- Presses a slider down into its channel with 16 N, finely adjustable, and catches it within 0.2 mm if it is pulled up.
- Datum: two level seats, one on each side of the channel; z up, y across, x along the travel.
- Seats lie in pockets that reach y ±9.4 and x ±3.2. M1.6 screws come up through them at y ±7.5 and end at z 1.8.
- The slider's keel, 8.8 mm wide, fills the channel between the seats. A window through it runs from z 0.2 to 3.85 and is 13.4 mm long. The slider moves ±4 mm.
- The force goes down at the centre through an M1.6 × 2 set screw onto a ball whose top is at z 1.66. The screw is turned from above.
- Non-magnetic; vacuum; 1.4 K to 400 K (127 °C). 300 a year.

A fine setting needs a spring soft enough for a 0.35 mm thread. The leaf is 4 mm wide and 0.3 mm thick, with 7.3 mm free on each side of a stiff hub. Rigid ends would give 71 N/mm; the 0.3 mm legs bring it to about 62. Three quarters of a turn then bows it 0.26 mm for 16 N. As the legs give, the hub's end of the leaf takes the larger moment, with a lever of about 3.85 mm instead of 3.65: 8 × 3.85 / 0.06 = 510 MPa.

Age-hardened beryllium copper yields at 1,100 MPa and is non-magnetic. Holes are drilled and tapped in the bar, then one wire-eroded section gives leaf, legs, feet and hub, with 0.3 mm radii at the leaf's roots.

The 4 mm width leaves 0.7 mm in the window at each end of travel. Toes on the feet reach into the window, 0.15 mm above its floor, and stop the slider from lifting. They belong to the feet, so the preload setting does not move them.

CAD program (OpenSCAD, mm):

```openscad
// Leaf spring. A leaf of 62 N/mm on two thin legs with tapped feet. The screw in its hub, keyed through a hole in the middle of the slider,
// jacks it up 0.26 (three quarters of a turn): 16 N warm, 18 N cold.

$fn = 96;
eps = 0.01;

M1_6 = [1.6, 0.35];
// The part stands on the seats at z 0. Only WELL_Z (the seats) and WINDOW (x0, z0, x1, z1) count heights from 4 mm below them.
WELL_Z = 4;
SCREW_Y = 7.5;
SCREWS = [[0, -SCREW_Y], [0, SCREW_Y]];
WINDOW = [-6.7, 4.2, 6.7, 7.85];
SPRING_L = 18.2;
SPRING_W = 4;
SPRING_H = 3.3;
LEAF_T = 0.3;
LEAF_R = 0.3;
HUB_L = 3;
HUB_T = 1.3;
FOOT_Y = 6;
FOOT_T = 1.4;
// the feet's toes reach into the window and stop the slider from lifting
TOE_Y = 3;
TOE_T = 0.5;
LIFT = 0.15;
TOE_H = WINDOW[1] + LIFT - WELL_Z;
TOE = [
    [FOOT_Y, -eps], [FOOT_Y, TOE_H], [TOE_Y, TOE_H], [TOE_Y, TOE_H + TOE_T],
    [FOOT_Y, FOOT_T], [FOOT_Y, FOOT_T + eps]
];
SPRING_EYE = [LEAF_T - SPRING_L / 2, FOOT_T, SPRING_L / 2 - LEAF_T, SPRING_H - LEAF_T];

// The other half of a symmetric outline.
function mirrored(corners) =
    [for (i = [len(corners) - 1 : -1 : 0]) [-corners[i][0], corners[i][1]]];

// Outline of a pocket that is given as [x0, y0, x1, y1].
module rounded(box, radius) {
    offset(r = radius) offset(delta = -radius)
        translate([box[0], box[1]])
            square([box[2] - box[0], box[3] - box[1]]);
}

// Hub with fillets where it meets the underside of the leaf.
module hub() {
    translate([-HUB_L / 2, SPRING_H - HUB_T]) square([HUB_L, HUB_T]);
    for (side = [0, 1])
        mirror([side, 0])
            difference() {
                translate([HUB_L / 2 - eps, SPRING_H - LEAF_T - LEAF_R])
                    square([LEAF_R + eps, LEAF_R + eps]);
                translate([HUB_L / 2 + LEAF_R, SPRING_H - LEAF_T - LEAF_R])
                    circle(LEAF_R);
            }
}

module section() {
    difference() {
        translate([-SPRING_L / 2, 0]) square([SPRING_L, SPRING_H]);
        difference() {
            rounded(SPRING_EYE, LEAF_R);
            hub();
        }
        polygon(concat(TOE, mirrored(TOE)));
    }
}

module spring() {
    difference() {
        rotate([90, 0, 90])
            linear_extrude(SPRING_W, center = true) section();
        for (p = SCREWS)
            translate([p[0], p[1], -eps])
                cylinder(d = M1_6[0], h = FOOT_T + 2 * eps);
        translate([0, 0, -eps])
            cylinder(d = M1_6[0], h = SPRING_H + 2 * eps);
    }
}

spring();
```
